This block carries the upper wire wheel of a spark-erosion machine. The wire comes from the tail, runs over a contact and the wheel, and drops at x = 20 mm. Datum: the wheel's middle; x to the nose, y along the axle away from the operator, z up.

- Wheel 43 mm across, 6 wide. Insulated bearing cartridges, 24 mm across, fill y = 7 to 25 on both sides. The wheel and its 13 mm bearings go in as one set, 29 mm long.
- Contact: 16 mm across, at x = -69, z = 14. Its cross screw needs a 10 mm hole in front and 14 mm behind. An insulating washer, 18 mm across, lies between it and the front cheek, at y = -7 to -5.
- Above: a flat slide at z = 28, x = -92 to 28, y = -28 to 62.
- Below: a nozzle plate at z = -22, x = -31 to 30, 50 mm wide.
- At the tail: a guide-pin holder, 44 mm wide.
- The operator lays the wire in from the front, without threading it.
- Wire pull 10 N; constant spray. 60 a year.

Laying the wire in from the front rules out a closed block. The head is milled from stainless 304, 124 x 50 x 50 mm, with a 14 mm slot that is open at the top and the nose.

The front cheek ends 3 mm below the slide, so the wire slips in over it. The head therefore hangs by its back cheek alone, on two M5 screws at y = 16; for 10 N of wire pull that is ample.

A web between wheel and contact, x = -53 to -26, joins the cheeks. Its top lies at z = 12, well under the wire. Its 6 mm corner begins at x = -59, 1 mm clear of the contact's insulating washer. A web that started at x = -56 would foul the washer by 0.3 mm, and the washer couldn't lie flat on the front cheek. The slot leaves 4 mm of air on each side of the live wheel's rim.

The wheel set enters through a 15 x 32 mm gate from below, which the nozzle plate then covers. M4 screws from below lock the cartridges. Two 8 mm pockets in the nose take magnets, so a splash cover can be picked off by hand.

The part in FreeCAD (millimetres):

```python
"""Upper head."""

import FreeCAD as App
import Part
from FreeCAD import Vector

UP, DOWN = Vector(0, 0, 1), Vector(0, 0, -1)
RIGHT = Vector(1, 0, 0)
BACK, FRONT = Vector(0, 1, 0), Vector(0, -1, 0)
THREAD = {4: (0.7, 4.5, 8), 5: (0.8, 5.5, 10)}  # pitch, clearance hole, counterbore


def span(half, middle=0):
    return middle - half, middle + half


def block(xs, ys, zs, r=0):
    """A block between limits, its edges along z rounded by r."""
    box = Part.makeBox(xs[1] - xs[0], ys[1] - ys[0], zs[1] - zs[0], Vector(xs[0], ys[0], zs[0]))
    if r:
        box = box.makeFillet(r, [e for e in box.Edges if e.BoundBox.ZLength > 1])
    return box


def drill(places, way, d, depth):
    return [Part.makeCylinder(d / 2, depth, p, way) for p in places]


def clear(screws, sunk=0):
    """Clearance holes, with counterbores of the depth sunk."""
    d, length, grip, way, seats = screws
    _, hole, counterbore = THREAD[d]
    starts = [seat - way * sunk for seat in seats]
    return drill(starts, way, counterbore, sunk) + drill(starts, way, hole, sunk + grip)


def tap(screws, through=0):
    """Tapped holes: through a wall of that thickness, or blind, tapped 1.5 pitches past the tip and drilled 2 more."""
    d, length, grip, way, seats = screws
    pitch = THREAD[d][0]
    starts = [seat + way * grip for seat in seats]
    if through:
        return drill(starts, way, d, through)
    depth = length - grip + 1.5 * pitch
    return drill(starts, way, d, depth) + drill(starts, way, round(d - pitch + 0.01, 1), depth + 2 * pitch)


WHEEL_R = 20
HOLDER_HALF = 25
WHEEL_SLOT = 7
HOLDER_Z = (-22, 28)
SLOT_CORNER = 6
WHEEL_GATE = (7.5, 16, -9, 3.5)  # a wheel goes in and out through it complete with its bearings: half sizes, floor, corners
SLEEVE_D = 24
SLEEVE_FIT = 23.96
HEAD_NOSE = 28
UPPER_HEAD_TAIL = -96
UPPER_WEB, LAYING_GAP = ((-53, -26), 12), 3  # the web: ends, top; its corner clears the contact's insulating washer by 1
MAGNET = (8, 5)
CONTACT_D, BUSH_HOLE, CONTACT_RISE = 16, 10, 2  # the carbide stands above the wheel's groove, so that the wire wraps it by 4.5 degrees
CONTACT_SPOT = Vector(-69, 0, WHEEL_R - CONTACT_D / 2 + CONTACT_RISE)
LINER_HOLE = 14
NOSE_MAGNETS = [Vector(HEAD_NOSE - MAGNET[1], y, 1) for y in span(16)]
PIN_HOLDER = Vector(UPPER_HEAD_TAIL, 0, -4)

# Sets of like screws: diameter, length, the length that they clamp, the way they point, and where their heads bear
SLEEVE_SCREWS = (4, 10, 0, UP, [Vector(0, y, -10 - SLEEVE_FIT / 2) + DOWN for y in span(20.5)])
PLATE_SCREWS = (4, 14, 7, UP, [Vector(-22, y, HOLDER_Z[0] - 7) for y in span(16)])
UPPER_HEAD_SCREWS = (5, 50, 42, UP, [Vector(x, 16, HOLDER_Z[1] - 42) for x in (-82, -40)])
PIN_HOLDER_SCREWS = (4, 12, 6, RIGHT, [PIN_HOLDER + Vector(-6, y, 0) for y in span(16)])


def cartridge_bores():
    bores = drill([Vector(0, -HOLDER_HALF, 0)], BACK, SLEEVE_D, 2 * HOLDER_HALF)
    bores.append(block(span(WHEEL_GATE[0]), span(WHEEL_GATE[1]), (HOLDER_Z[0], WHEEL_GATE[2]), WHEEL_GATE[3]))
    return bores + tap(SLEEVE_SCREWS, through=-HOLDER_Z[0])


def head_block(tail):
    low, top = HOLDER_Z
    corners = [(tail, low), (HEAD_NOSE, low), (HEAD_NOSE, top - 4), (HEAD_NOSE - 4, top), (tail, top), (tail, low)]
    outline = Part.makePolygon([Vector(x, -HOLDER_HALF, z) for x, z in corners])
    return Part.Face(outline).extrude(BACK * (2 * HOLDER_HALF))


def head_holes(contact, screws):
    return (
        cartridge_bores()
        + drill([contact], FRONT, BUSH_HOLE, HOLDER_HALF)
        + drill([contact], BACK, LINER_HOLE, HOLDER_HALF)
        + clear(screws, 10)
        + tap(PLATE_SCREWS)
    )


def upper_head_blank():
    ((start, end), web_top), xs, top = UPPER_WEB, (UPPER_HEAD_TAIL - 10, HEAD_NOSE + 10), HOLDER_Z[1]
    blank = head_block(UPPER_HEAD_TAIL)
    for room in ((xs[0], start), (end, xs[1])):
        blank = blank.cut(block(room, span(WHEEL_SLOT), HOLDER_Z, SLOT_CORNER))
    blank = blank.cut(block(xs, span(WHEEL_SLOT), (web_top, top)))
    blank = blank.cut(block(xs, (-HOLDER_HALF, 0), (top - LAYING_GAP, top)))
    return blank.removeSplitter()


head = upper_head_blank()
holes = head_holes(CONTACT_SPOT, UPPER_HEAD_SCREWS)
holes += drill(NOSE_MAGNETS, RIGHT, *MAGNET)
holes += tap(PIN_HOLDER_SCREWS)
for hole in holes:
    head = head.cut(hole)

result = head.removeSplitter()
Part.show(result)
```
